Customers bolt instruments of up to 50 kg under our drone. Please design the plate that they bolt to; we need 100 a year, one per aircraft.

The plate's middle is the datum. Customers' M8 screws come from below at X ±100, Y ±65. The plate hangs under two ribs, 8 mm thick and centred at X ±118.5, with M5 threads at Y ±66. The ribs' side members limit it to Y ±106. Above it, 14 mm is free up to the aircraft's floor, where a power socket at X -63 and a data socket at X -23, both at Y 0, must stay within reach of the payload's plugs.

At full thrust the load pulls with 2.07 times its weight, 1,015 N in all. It is exposed to weather.

The load pulls the plate away from the ribs, so their screws alone hold it up. The four load points lie only 18.5 mm inboard of these screws, so the plate works as four short brackets. With the load centred, each carries 254 N: 254 x 18.5 = 4,700 N mm on, say, 30 mm of width. In 4 mm 6061-T6 that is 80 mm³ and 59 MPa. A flat laser-cut sheet is enough, without ribs or bends.

Threads in the aluminium itself would wear with every change of instrument, so steel M8 self-clinching nuts go into reamed 10.5 mm holes. They sit on the upper face, where the load pulls them into the plate, and fit easily under the floor.

The middle carries nothing. A window of 204 x 104 mm with 20 mm corners saves weight and lets the plugs through. Outside, the plate measures 253 x 164 mm.

CAD program (build123d, mm):

```python
"""Payload board."""

from functools import cache
from build123d import *

CLEAR = {3: 3.4, 4: 4.5, 5: 5.5, 6: 6.6}
BOX_X = 73
BOX_L = 228
BOX_PLAY = 0.5
RIB_T = 8
PAYLOAD_T = 4
PAYLOAD_W = 164
PAYLOAD_SCREW_Y = 66
PAYLOAD_POINTS = (200, 130)
PRESS_NUT_HOLE = 10.5  # M8


def both(points):
    """Each point on the left side, then on the right."""
    return [(x, side * y) for side in (-1, 1) for x, y in points]


RIB_X = (BOX_X - BOX_L / 2 - BOX_PLAY - RIB_T, BOX_X + BOX_L / 2 + BOX_PLAY)  # forward faces
CUT = Mode.SUBTRACT


def pair(centre, offset):
    return [(centre[0] + k * offset[0], centre[1] + k * offset[1]) for k in (-1, 1)]


RIB_SPAN = RIB_X[1] - RIB_X[0]
PAYLOAD_NUTS = both(pair((0, PAYLOAD_POINTS[1] / 2), (PAYLOAD_POINTS[0] / 2, 0)))


@cache
def make_payload_board():
    """Four M8 press nuts are its load points; the plugs of the payload pass through its window."""
    with BuildPart() as part:
        with BuildSketch():
            RectangleRounded(RIB_SPAN + 16, PAYLOAD_W, 8)
            RectangleRounded(PAYLOAD_POINTS[0] + 4, PAYLOAD_POINTS[1] - 26, 20, mode=CUT)
            with Locations(*PAYLOAD_NUTS):
                Circle(PRESS_NUT_HOLE / 2, mode=CUT)
            with GridLocations(RIB_SPAN, 2 * PAYLOAD_SCREW_Y, 2, 2):
                Circle(CLEAR[5] / 2, mode=CUT)
        extrude(amount=PAYLOAD_T)
    return part.part


result = make_payload_board()
```
